We need the bowl that catches slurry (pH 10) and rinse water, 1.8 l/min, under a turning plate. The datum is the machine's deck and the plate's vertical axis.

The deck has an opening of 394, ringed by an upstand 3.5 high, 399 inside and 404 outside; the 399 bore runs on down to a ledge 3.5 below the deck. A sponge cord of 6 seals between that bore and the bowl. In the middle a fixed carrier has a ledge 142 across, 40 below the deck, with an O-ring of 130 bore, and a step of 120 that rises 3 from it; a clamp ring presses from above. A rotating skirt, 180 across, reaches 43 below the deck. A tube limits the depth to 58. A rubber guard of 385.8 plugs 12 deep into the top. Posts of 22 stand at (−171, −149) and (171, 149); their inner screws at (−158, −136) and (158, 136) must come out with the bowl in place. A 25 drain pipe leaves at (−160, 40). 120 a year.

At 120 a year a vacuum-formed bowl suits: one hollow tool and PVC sheet, which stands the slurry and can be welded to a PVC drain. The wall leans 3 mm over its 60 mm height, so it releases.

The floor falls 4 mm outward to a gutter, where the 25 drain hole lies, so liquid runs away from the shaft. The central collar rises 16 above the gutter. Its 124 hole clears the 120 step, and its flat top, 3 thick, is clamped on the O-ring with no screw through it. The floor passes the rotating skirt with more than 6 mm to spare.

The rim, 414 across, reaches over the upstand and down to the deck, so splashes must climb to get in. The outer wall leaves about 4 mm for the 6 mm cord, a squeeze of a third. Forming does not hold the seats to size, so the guard's 386 bore and the collar's top are routed afterwards, as are two 12 mm rim notches over the posts' screws.

The part in CadQuery (millimetres):

```python
"""Basin. Heights are over the bench, 271 below the deck; the plate's axis is x = y = 0."""

import cadquery as cq

DECK = 271
CARRIER_LEDGE = 231
RIM_R, RIM_TOP = 207, 278
RIM_NOTCH_D = 12  # over each post's inner screw
BASIN_R = 193
BASIN_FLOOR = 218
BASIN_T = 3
BASIN_HOLE_R = 62
COLLAR_R = 75
COLLAR_TOP = CARRIER_LEDGE + BASIN_T
COLLAR_FOOT_R, GUTTER_R, BASIN_FALL = 76, 145, 4  # the floor falls outward to a gutter, in which the drain lies
SPLASH_LOW = 266
POST_X = -171
POST_Y = -149
DECK_SCREWS = (26, 26, 2, 2)
DRAIN_AT = (-160, 40)
DRAIN_D = 25
RIM_NOTCHES = [(side * (POST_X + DECK_SCREWS[0] / 2), side * (POST_Y + DECK_SCREWS[1] / 2)) for side in (1, -1)]


def section(*points):
    """Half section of a round piece: (radius, height), or (radius, height, rounding)."""
    outline = [point[:2] for point in points]
    half = cq.Sketch().polygon(outline + outline[:1])
    for r, z, rounding in (point for point in points if len(point) == 3):
        half = half.vertices(cq.selectors.NearestToPointSelector((r, z, 0))).fillet(rounding).reset()
    return half


def basin_underside():
    """The side of the basin that lies on the forming tool, from the collar outward."""
    t, under = BASIN_T, BASIN_FLOOR - BASIN_T
    return [(COLLAR_R, CARRIER_LEDGE, 2), (COLLAR_FOOT_R, under + BASIN_FALL, 8), (GUTTER_R, under), (BASIN_R - 0.2, under, 11),
            (BASIN_R + t - 0.2, RIM_TOP - t, 1), (RIM_R - t - 0.2, RIM_TOP - t, 1), (RIM_R - t + 0.1, DECK)]


t = BASIN_T
profile = section((RIM_R, DECK), (RIM_R - 0.5, RIM_TOP, 4), (BASIN_R, RIM_TOP, 4), (BASIN_R - t, BASIN_FLOOR, 8), (GUTTER_R, BASIN_FLOOR),
                  (COLLAR_FOOT_R + t, BASIN_FLOOR + BASIN_FALL, 5), (COLLAR_R + t, COLLAR_TOP, 5), (BASIN_HOLE_R, COLLAR_TOP), (BASIN_HOLE_R, CARRIER_LEDGE),
                  *basin_underside())
basin = cq.Workplane("XZ").placeSketch(profile).revolve(360, (0, 0, 0), (0, 1, 0))

drain = cq.Workplane("XY", origin=(*DRAIN_AT, BASIN_FLOOR)).circle(DRAIN_D / 2).extrude(-t)
basin = basin.cut(drain)

# the rubber guard's seat
seat = cq.Workplane("XY", origin=(0, 0, RIM_TOP)).circle(BASIN_R).extrude(-(RIM_TOP - SPLASH_LOW + 1))
basin = basin.cut(seat)

# the posts' inner screws come out here, once the rubber guard is off
notches = cq.Workplane("XY", origin=(0, 0, DECK)).pushPoints(RIM_NOTCHES).circle(RIM_NOTCH_D / 2).extrude(RIM_TOP - DECK)
basin = basin.cut(notches)

result = basin
```
